The cable doors of a substation's 11 kV cubicles are locked by key-operated latches, which give the hand nothing to hold. Each door needs a pull.

- It goes on the door's free edge, a steel flange 20 mm deep whose front corner is rounded to 6 mm. Its middle is 870 mm above the cubicle's floor.
- Four fingers must be able to hook behind it with the door shut. The cubicle's front lies level with the back of the door's edge.
- Nothing may stand proud of the door's face, since a door folds back 180 degrees to within about 8 mm of its neighbour.
- The next door's edge is 48 mm away.
- A hard tug of 200 N must not bend it.
- It is used indoors, by gloved or bare hands.
- 900 a year, three to a substation.

With nothing allowed in front of the door, the grip has to stand out sideways. The pull is a plain angle, 120 mm high for four fingers. One leg lies on the door's edge. The other reaches 20 mm out from it, set 1 mm behind the door's face, so it can't touch the neighbour when the door is folded back. Behind it remain 17 mm of depth and 18 mm of width for the fingertips. A bare fingertip is about 14 mm thick and one in a thin work glove about 16 mm, so both go in; one in a lined glove, at 20 mm or so, doesn't. The next door's edge is still 28 mm away.

A tug of 200 N at the tip acts 18 mm from the leg on the door. On a section 120 x 2 mm that gives 200 x 18 x 6 / (120 x 4) = 45 MPa, well below the yield of DC01.

I choose 2 mm DC01 because it bends tightly and welds to the steel door, with which it is then powder-coated. One laser-cut strip, rounded along its edges, and one bend are enough for 900 a year.

A strip straight from the laser has sharp edges and square corners, which would cut a bare hand that tugs at it. So the two free corners of the outer leg are rounded to 5 mm in the laser cutting, and all edges to 0.5 mm while the strip is still flat, before bending and coating. Between the corners, 110 mm of straight edge remain for the four fingers.

The part in FreeCAD (millimetres):

```python
"""Door pull. An angle on the door's edge; the fingers go behind it.

The origin is at the pull's middle height, on the door's edge and level with
the cubicle's front; x points away from the door, y into the cubicle, z up.
"""

import math

import FreeCAD as App
import Part
from FreeCAD import Vector

SKIN_T = 2
INNER_DEPTH = 20
INNER_FACE = -INNER_DEPTH
PULL = (20, 120)
CORNER_R = 5  # free corners of the outer leg, laser-cut
EDGE_R = 0.5  # all edges, rounded on the flat strip

width, height = PULL
radius = SKIN_T
outer_radius = radius + SKIN_T

# Section of bent sheet
z = -height / 2
low = INNER_FACE + 1
cx, cy = outer_radius, low + outer_radius
diagonal = math.sqrt(0.5)

p1 = Vector(0, -1, z)
p2 = Vector(0, cy, z)
p3 = Vector(cx, low, z)
p4 = Vector(width, low, z)
p5 = Vector(width, low + SKIN_T, z)
p6 = Vector(cx, low + SKIN_T, z)
p7 = Vector(SKIN_T, cy, z)
p8 = Vector(SKIN_T, -1, z)
outside = Vector(cx - outer_radius * diagonal, cy - outer_radius * diagonal, z)
inside = Vector(cx - radius * diagonal, cy - radius * diagonal, z)

section = Part.Wire([
    Part.LineSegment(p1, p2).toShape(),
    Part.Arc(p2, outside, p3).toShape(),
    Part.LineSegment(p3, p4).toShape(),
    Part.LineSegment(p4, p5).toShape(),
    Part.LineSegment(p5, p6).toShape(),
    Part.Arc(p6, inside, p7).toShape(),
    Part.LineSegment(p7, p8).toShape(),
    Part.LineSegment(p8, p1).toShape(),
])

result = Part.Face(section).extrude(Vector(0, 0, height))

# Rounded for bare hands: first the free corners of the outer leg
corners = [e for e in result.Edges
           if e.BoundBox.XMin > width - 0.01 and e.BoundBox.ZLength < 0.01]
result = result.makeFillet(CORNER_R, corners)

# Then all edges: each long edge of the tip takes along those that run on
# smoothly from it, and the rest lie round the other leg's end, at y = -1
edges = [e for e in result.Edges
         if (e.BoundBox.XMin > width - 0.01 and e.BoundBox.ZLength > 1)
         or e.BoundBox.YMin > -1.01]
result = result.makeFillet(EDGE_R, edges)
Part.show(result)
```
